Design the core of a blimp's tail fin that also carries a small thruster. 24 a year.

Stations x run forward from the tail tip, y outward from the hull axis. The skin is a 28° cone, 24 mm in radius at x = 40 and 304 at x = 565, then an arc of 1750 mm radius. The fin stands 2.75 mm off it on tape. The thruster's axis is square to the fin at x = 118, y = 194, with a 127 mm propeller in the fin's plane. Its carrier has three 6 mm spigots on an 86 mm radius, 120° apart, one pointing at the hull.

Bracing lines run to the hull at x = 630, 45° round on each side, from bushes of 5 mm barrel. Film 0.025 mm thick is bonded to both faces.

Thrust is 0.8 N either way. Provide at least 0.18 m² of surface, inside the hull's 691 mm radius. Leave room to turn the 30 mm valve cap on the axis.

Weight in the tail has to be balanced at the nose, so the core is a frame and the film closes its bays. Structural PET foam, 6 mm thick, is laser-cut, which makes the bays and all holes in one pass.

The outline reaches from station -15 to 680 and out to 500 mm, about 0.2 m² after the propeller's hole. Its rear corner starts 38 mm from the axis, which leaves 23 mm round the valve cap.

The propeller turns in a 150 mm hole, 11.5 mm clear. The foam round it is 25 mm wide, enough for the three 6.4 mm spigot holes. From there a 30 mm spar runs to the rear bracing hole, so thrust goes straight into the lines.

Elsewhere a 14 mm rim and two 12 mm ribs are enough to hold the film. Both bracing holes lie 20 mm from the tip edge, where the lines have the longest lever, in pads 44 mm across. Bay corners are rounded to 5 mm, because foam tears from sharp ones.

CAD program (FreeCAD, mm):

```python
"""Upright fin."""

import math

import FreeCAD as App
import Part
from FreeCAD import Vector

NOSE_X = 5800
SLOPES = (90, 55, 25, 10, 3, -9, -28)
RADII = (170, 1200, 1800, 2200, 16600, 1750)
FILM = 0.25
FIN_X = (-15, 680)
FIN_SPAN, FIN_HEEL, FIN_CORNER = 500, 38, 35
FIN_CORE = 6
FIN_RIM, FIN_RIB, FIN_RIBS_X, FIN_SPAR, FIN_RING, FIN_PAD, FIN_FILLET = 14, 12, (230, 450), 30, 200, 44, 5
FIN_HOLE, FIN_HOLE_AT = 150, (118, 194)
ROOT_TAPE_T = 2.5
BRACE_HOLES = ((40, 480), (590, 480))
EYELET_D = 5
SPOKES = (30, 150, 270)
FOOT_R = 86
FOOT_SPIGOT = 6
PLAY = 0.2
UP = Vector(0, 0, 1)


def sin(angle):
    return math.sin(math.radians(angle))


def cos(angle):
    return math.cos(math.radians(angle))


def polar(r, angle):
    return r * cos(angle), r * sin(angle)


def skin(slope, off=0):
    """Station and radius where the hull has this slope, off outside its skin."""
    x, r = NOSE_X, 0
    for radius, a, b in zip(RADII, SLOPES, SLOPES[1:]):
        if slope < a:
            b = max(slope, b)
            x, r = x - radius * (sin(a) - sin(b)), r + radius * (cos(b) - cos(a))
    return x + off * sin(slope), r + off * cos(slope) * (slope < 90)


def slope_at(x):
    for radius, a, b in zip(RADII, SLOPES, SLOPES[1:]):
        if x >= skin(b)[0]:
            return math.degrees(math.asin(sin(a) - (skin(a)[0] - x) / radius))
    return SLOPES[-1]


def radius_at(x, off=0):
    slope = slope_at(x)
    x0, r0 = skin(slope, off)
    return r0 - (x - x0) * sin(slope) / cos(slope)


def line(a, b):
    return Part.LineSegment(Vector(a[0], a[1], 0), Vector(b[0], b[1], 0)).toShape()


def fin_outline():
    off = FILM + ROOT_TAPE_T
    rear, front = FIN_X
    knee, toe = skin(SLOPES[-1], off), (front, radius_at(front, off))
    heel = (knee[0] + (knee[1] - FIN_HEEL) * cos(SLOPES[-1]) / sin(SLOPES[-1]), FIN_HEEL)
    middle = skin((SLOPES[-1] + slope_at(front)) / 2, off)
    r = FIN_CORNER
    return Part.Face(Part.Wire([
        line(toe, (front, FIN_SPAN - r)),
        Part.makeCircle(r, Vector(front - r, FIN_SPAN - r, 0), UP, 0, 90),
        line((front - r, FIN_SPAN), (rear + r, FIN_SPAN)),
        Part.makeCircle(r, Vector(rear + r, FIN_SPAN - r, 0), UP, 90, 180),
        line((rear, FIN_SPAN - r), (rear, FIN_HEEL + r)),
        Part.makeCircle(r, Vector(rear + r, FIN_HEEL + r, 0), UP, 180, 270),
        line((rear + r, FIN_HEEL), heel),
        line(heel, knee),
        Part.Arc(Vector(knee[0], knee[1], 0), Vector(middle[0], middle[1], 0), Vector(toe[0], toe[1], 0)).toShape(),
    ]))


def fin_windows(thruster):
    """What is cut out of a fin's core. It leaves a rim, two ribs, a pad at each eyelet, and a ring and a spar that carry the thruster between root and brace."""
    rib = FIN_RIB + 2 * FIN_FILLET
    kept = [Part.makePlane(rib, 2 * FIN_SPAN, Vector(x - rib / 2, -FIN_SPAN, 0)) for x in FIN_RIBS_X]
    kept += holes(BRACE_HOLES, FIN_PAD + 2 * FIN_FILLET)
    if thruster:
        kept += holes([FIN_HOLE_AT], FIN_RING + 2 * FIN_FILLET)
        a, b = Vector(*FIN_HOLE_AT, 0), Vector(*BRACE_HOLES[0], 0)
        side = UP.cross(b - a).normalize() * (FIN_SPAR / 2 + FIN_FILLET)
        kept.append(Part.Face(Part.makePolygon([a - side, b - side, b + side, a + side, a - side])))
    bays = fin_outline().makeOffset2D(-FIN_RIM - FIN_FILLET).cut(kept)
    return [bay.makeOffset2D(FIN_FILLET) for bay in bays.Faces if bay.Area > FIN_PAD ** 2]


def fin_layer(thruster, thick):
    cuts = holes(BRACE_HOLES, EYELET_D + 0.1)
    if thruster:
        x, y = FIN_HOLE_AT
        cuts += holes([FIN_HOLE_AT], FIN_HOLE)
        spigots = [polar(FOOT_R, a) for a in SPOKES]
        cuts += holes([(x + dx, y + dy) for dx, dy in spigots], FOOT_SPIGOT + 2 * PLAY)
    return fin_outline().extrude(UP * thick).cut([c.extrude(UP * thick) for c in cuts])


def holes(points, d):
    """Discs whose circles start towards the spar, so that no window edge is split there."""
    discs = []
    for x, y in points:
        circle = Part.makeCircle(d / 2, Vector(x, y, 0))
        circle.rotate(Vector(x, y, 0), UP, 105)
        discs.append(Part.Face(Part.Wire([circle])))
    return discs


thruster = True

fin = fin_layer(thruster, FIN_CORE)
fin = fin.cut([window.extrude(UP * FIN_CORE) for window in fin_windows(thruster)])

result = fin
Part.show(result)
```
